Half of a closed fist for a toy robot, 100,000 a year. The child twists the fist on the forearm, and it must stay as set.

Datum: the wrist plane, on the forearm's axis; z points up into the forearm, x to the thumb's side, and y to the back of the hand.
- The forearm closes round the wrist in two halves. From z = 0 to 1.4 it has a lip with a 10.3 mm bore; from there to 3.3, a 12.4 mm groove for an O-ring 10 x 1.5, squeezed by a fifth. Above that is free room.
- The other half of the fist meets this one at x = 0. It carries two pegs of 2 mm at (y, z) = (8.8, -13) and (-5.2, -4.4).
- This half shows the thumb.
- A sideways pull of 67 N acts 11 mm below the wrist, and the same pull may act along the arm.
- The fist holds nothing, and nobody needs to open it.

Since the fist is never opened, its halves can be cemented, which saves a screw and its well in a piece about 25 mm wide. Two 2.14 mm holes take the other half's pegs and line the halves up while the cement sets.

The wrist is moulded on as half of a 10 mm journal. It leaves 1.2 mm for the ring's 1.5 mm cord, and so gives the squeeze that holds a twist. Above the groove a 14.4 mm flange keeps the fist from being pulled out; below the lip a 13 mm collar covers the joint. The journal is hollow, with a 1.6 mm wall. The sideways pull bends it with 67 x 11 = 740 N mm, about 10 MPa.

Palm, fingers and thumb are simple drafted blocks with rounded edges, stepped so that each can leave the mould along x. Inside they are hollowed to 1.4 mm walls, because solid ABS this thick would sink. Injection moulding suits the volume.

The part in FreeCAD (millimetres):

```python
"""Fist front left."""

import math
import FreeCAD as App
import Part
from FreeCAD import Vector

WALL = 1.6
DRAFT = 0.6  # bosses, ribs and bores
SEAM = 0.05  # each half stands this far off its parting plane
TONGUE = 1.4  # wall of the hollowed blocks, and nominal thickness of the journal's flange
JOURNAL_D = 10
JOURNAL_L = 3.3
JOURNAL_FLANGE = 14.4
FIST_W, FINGER_W, CUFF_D = 11.7, 5.4, 13
PALM = ((-8, -1.5, 3.2), (12.5, -1.5, 3.2), (11, -20.7, 4), (2.5, -20.7, 3.2), (2.5, -10, 0.5), (-8, -10, 3.2))
FINGER = ((7.5, -14.5, 2), (7.5, -21.5, 2.5), (-11, -20.8, 4), (-11, -7, 3), (-4, -7, 2.5), (-4, -14.5, 0.5))
THUMB = ((1, -5.8), (-9.5, -10.3), 6.4)
HAND_PAD = (8.3, 7, 0.5)  # half width, half length, height
KNUCKLE = (-7, -16.8)
FIST_PEGS = ((8.8, -13), (-5.2, -4.4))
X, Z = Vector(1, 0, 0), Vector(0, 0, 1)


def wire_of(corners, x):
    """A closed wire square to X through corners (y, z, radius)."""
    points, edges, ends = [Vector(x, c[0], c[1]) for c in corners], [], []
    for k, corner in enumerate(corners):
        here, radius = points[k], corner[2]
        back = (points[k - 1] - here).normalize()
        on = (points[(k + 1) % len(points)] - here).normalize()
        half = math.acos(max(-1, min(1, back.dot(on)))) / 2
        reach = radius / math.tan(half)
        middle = here + (back + on).normalize() * (radius / math.sin(half) - radius)
        ends.append((here + back * reach, middle, here + on * reach))
    for k, (start, middle, end) in enumerate(ends):
        if corners[k][2]:
            edges.append(Part.Arc(start, middle, end).toShape())
        following = ends[(k + 1) % len(ends)][0]
        if (following - end).Length > 1e-6:
            edges.append(Part.LineSegment(end, following).toShape())
    return Part.Wire(edges)


def grown(corners, by):
    """The same outline, moved out all round (in, if negative)."""
    points = [Vector(c[0], c[1], 0) for c in corners]
    hand = math.copysign(1, sum(a.cross(b).z for a, b in zip(points, points[1:] + points[:1])))
    out = []
    for k, corner in enumerate(corners):
        a = (points[k] - points[k - 1]).normalize()
        b = (points[(k + 1) % len(points)] - points[k]).normalize()
        moved = points[k] + (a + b).cross(Z) * (hand * by / (1 + a.dot(b)))
        radius = max(corner[2] + by * math.copysign(1, a.cross(b).z * hand), 0.2) if corner[2] else 0
        out.append((moved.x, moved.y, radius))
    return out


def prism(corners, start, end, draft):
    """An outline drawn out along X from start to end; it narrows toward the end."""
    top = grown(corners, -(end - start) * math.tan(math.radians(draft)))
    return Part.makeLoft([wire_of(corners, start), wire_of(top, end)], True, True)


def stroke(a, b, width, x):
    """The outline of a slot with round ends about a and b."""
    a, b = Vector(x, *a), Vector(x, *b)
    on = (b - a).normalize() * (width / 2)
    side = on.cross(X)
    return Part.Wire([
        Part.Arc(a + side, a - on, a - side).toShape(),
        Part.LineSegment(a - side, b - side).toShape(),
        Part.Arc(b - side, b + on, b + side).toShape(),
        Part.LineSegment(b + side, a + side).toShape(),
    ])


def turned(profile):
    """A profile of (radius, height) corners, revolved about Z."""
    # drawn on the -X side, so that the seam goes away with the other half
    points = [Vector(-r, 0, h) for r, h in profile]
    return Part.Face(Part.makePolygon(points + points[:1])).revolve(Vector(0, 0, 0), Z, 360)


def cushion(block, edge):
    """A drafted block whose far edge is rounded."""
    if edge <= 0.5:
        return block
    far = max(block.Faces, key=lambda f: f.CenterOfMass.x)
    return block.makeFillet(edge, far.Edges)


def journal(d, flange, start, end, thick=TONGUE):
    """A pivot along z with a flange at its end; the flange is tapered for draft."""
    return turned([(0, start), (d / 2, start), (d / 2, end), (flange / 2, end + 0.1), (flange / 2, end + thick - 0.15), (0, end + thick + 0.15)])


def fist_blocks(inset=0.0):
    """Palm, two fingers and, in front, the thumb; with an inset, their rooms."""
    start = -1 if inset else -0.5
    blocks = []
    for outline, depth, edge in ((PALM, FIST_W, 2.6), (FINGER, FINGER_W, 1.1), (grown(FINGER, -0.8), 2 * FINGER_W, 1.2)):
        blocks.append(cushion(prism(grown(outline, -inset), start, depth - inset, 1.5), edge - inset))
    a, b, width = THUMB
    end = FIST_W + 3.3 - inset
    width -= 2 * inset
    top_width = width - 2 * (end - start) * math.tan(math.radians(1.5))
    thumb = Part.makeLoft([stroke(a, b, width, start), stroke(a, b, top_width, end)], True, True)
    blocks.append(cushion(thumb, 1.6 - inset))
    return blocks


def wrist_bore():
    return Part.makeCylinder(JOURNAL_D / 2 - WALL, 10, Vector(0, 0, 6), Vector(0, 0, -1))


def make_fist_front_left():
    collar = CUFF_D / 2
    lean = math.degrees(math.atan2(PALM[1][0] - PALM[2][0], PALM[1][1] - PALM[2][1]))
    slope = math.tan(math.radians(DRAFT))

    parts = fist_blocks()
    parts.append(Part.makeCylinder(2.2, 2 * FINGER_W + 0.7 - 10, Vector(10, *KNUCKLE), X))
    boss = turned([(0, 1), (4.3, 0.75), (4.3, 0.5), (6.5, 0.35), (6.5, -0.7), (0, -0.7)])  # the rings on the back of the hand
    half_w, half_l, high = HAND_PAD
    back = App.Placement(Vector(0, (PALM[1][0] + PALM[2][0]) / 2, (PALM[1][1] + PALM[2][1]) / 2), App.Rotation(X, -lean))
    pad = prism([(-1, -half_l, 0), (high, -half_l, 0), (high, half_l, 0), (-1, half_l, 0)], -0.5, half_w, 1.5)
    parts.append(pad.transformed(back.toMatrix()))
    on_pad = back * App.Placement(Vector(0, high, 0), App.Rotation(X, -90))
    parts.append(boss.transformed(on_pad.toMatrix()))
    parts.append(turned([(0, -2.2), (collar, -2.2), (collar, -0.2), (0, 0.1)]))
    parts.append(journal(JOURNAL_D, JOURNAL_FLANGE, -1, JOURNAL_L + 0.1))
    half = parts[0].multiFuse(parts[1:]).removeSplitter()

    # all that lies on the other side of the parting plane
    half = half.cut(Part.makeBox(100 + SEAM, 600, 600, Vector(-100, -300, -300)))

    rooms = fist_blocks(TONGUE)
    hollow = rooms[0].multiFuse(rooms[1:] + [wrist_bore()]).removeSplitter()
    for at, turn in zip(FIST_PEGS, (-90, 0)):  # turned so that the seam lies in the wall
        post = Part.makeCone(2, 2 + 22 * slope, 22, Vector(-2, *at), X)
        hollow = hollow.cut(post.rotated(Vector(0, *at), X, turn))
    half = half.cut(hollow)

    for at in FIST_PEGS:
        half = half.cut(Part.makeCone(1.07, 1.07 - 8 * slope, 8, Vector(0, *at), X))
    return half.removeSplitter()


result = make_fist_front_left()
Part.show(result)
```
